On the rear of a 25 mm square motor sits a sensor board under a cover. This base locates both. Datum: the motor's rear face and axis.

- Motor: a centring recess 13 × 0.8; four screw heads, 3.8 across and 2 high, on a 20 square, which must stay reachable; a hub 10 across turning on the axis.
- Two metal posts stand on the motor at Y ±8.3. Their 3.3 feet pass through the base, and their 4.4 shoulders, at 1.2, hold it down.
- Board: 22.3 square, underside at 6, 1 thick, carried by the posts alone. It has 1.5 holes at (4.2, −9.2) and (−4.2, 9.2), and must be centred to the axis.
- Cover: 1.2 wall, flush with the motor's sides; its rim rests at 4.7 on three sides. On the fourth, +X, it has a window 14.1 wide, which the base should close up to 7.

Dry indoor use. 1,500 a year.

So many small heights and pegs in one piece call for moulding; PC-ABS holds its size and insulates. The part line is the face on the motor, and the ribs, the peg feet and the tabs above their 2 high feet taper by 0.5°.

The floor is 1.2 thick and cross-shaped, with arms 16 wide that pass the screw heads by 0.1. A 12.9 boss, 0.7 long, centres it in the motor's recess, and a 10.8 hole clears the hub by 0.4.

Two 1.4 pegs centre the board. Their thicker feet stop at 5.8, so the board rests on the metal posts and never on plastic. Short ribs tie each peg to the wall beside it.

Tabs on three sides rise to 4.7 for the cover's rim. The +X tab rises to 7 inside the window and closes its lower part. The post holes are 3.4 with a 0.3 lead-in, which leaves the shoulders 0.2 a side to hold the base.

The part in CadQuery (millimetres):

```python
"""Encoder base. A cross-shaped tray: its corners leave the motor's tie screws free, and two pegs centre the board."""

import math
import cadquery as cq

LEAD_IN = 0.5
EDGE_BREAK = 0.3
MOTOR_W = 25
SHELL = 1.2
DRAFT = 0.5
ROOT_R = 0.4
CORNER_GAP_W = 4.5
TAB_W, TAB_H, TAB_FOOT_H = 13.6, 4.7, 2
ENCODER_PILOT_D, ENCODER_PILOT_L, PILOT_PLAY, ENCODER_HOLE_D = 13, 0.8, 0.1, 10.8
BOARD_T = 1
BOARD_LEVEL = 6
BOARD_SCREWS = 16.6
POST_FOOT_D = 3.3
PEG_X, PEG_Y, PEG_HOLE_D, PEG_FOOT_D = 4.2, 9.2, 1.5, 2
BOARD_HOLES = [(0, -BOARD_SCREWS / 2), (0, BOARD_SCREWS / 2)]
BOARD_PEGS = [(PEG_X, -PEG_Y), (-PEG_X, PEG_Y)]


arm, middle = MOTOR_W - 2 * CORNER_GAP_W, (MOTOR_W - SHELL) / 2
base = (
    cq.Workplane("XY")
    .rect(MOTOR_W - SHELL, arm)
    .extrude(SHELL)
    .union(cq.Workplane("XY").rect(arm, MOTOR_W - SHELL).extrude(SHELL))
)

# A tab on each side; the one at +X, in the cover's window, rises to the board's top
for turn, high in ((0, BOARD_LEVEL + BOARD_T), (90, TAB_H), (180, TAB_H), (270, TAB_H)):
    foot = cq.Workplane("XY", origin=(middle, 0, 0)).rect(SHELL, arm).extrude(TAB_FOOT_H)
    tab = (
        cq.Workplane("XY", origin=(middle, 0, TAB_FOOT_H))
        .rect(SHELL, TAB_W)
        .extrude(high - TAB_FOOT_H, taper=DRAFT)
    )
    base = base.union(foot.union(tab).rotate((0, 0, 0), (0, 0, 1), turn))
base = (
    base.edges()
    .filter(lambda e: abs(e.Center().z - SHELL) < 1e-4 and e.Length() > TAB_W)
    .fillet(ROOT_R)
)

# Pegs, tied to the tabs beside them
base = base.union(
    cq.Workplane("XY")
    .pushPoints(BOARD_PEGS)
    .circle(PEG_FOOT_D / 2)
    .extrude(BOARD_LEVEL - 2 * PILOT_PLAY, taper=DRAFT)
)
base = (
    base.edges("%CIRCLE")
    .filter(lambda e: abs(e.Center().z - SHELL) < 1e-4 and e.radius() > 2 * ROOT_R)
    .fillet(ROOT_R * 3 / 4)
)
base = base.union(
    cq.Workplane("XY")
    .pushPoints(BOARD_PEGS)
    .circle((PEG_HOLE_D - PILOT_PLAY) / 2)
    .extrude(BOARD_LEVEL + BOARD_T + LEAD_IN)
)
base = base.faces(">Z").edges().chamfer(EDGE_BREAK)
base = base.union(
    cq.Workplane("XY")
    .pushPoints([(x, math.copysign(PEG_Y + middle, y) / 2) for x, y in BOARD_PEGS])
    .rect(SHELL, middle - PEG_Y)
    .extrude(TAB_H, taper=DRAFT)
)
base = base.union(
    cq.Workplane("XY")
    .circle((ENCODER_PILOT_D - PILOT_PLAY) / 2)
    .extrude(-(ENCODER_PILOT_L - PILOT_PLAY))
)

floor = cq.Workplane("XY", origin=(0, 0, SHELL))
screw_hole_d = POST_FOOT_D + PILOT_PLAY
result = (
    base.copyWorkplane(floor)
    .pushPoints([(0, 0)])
    .hole(ENCODER_HOLE_D)
    .copyWorkplane(floor)
    .pushPoints(BOARD_HOLES)
    .cskHole(screw_hole_d, screw_hole_d + 2 * EDGE_BREAK, 90)
)
```
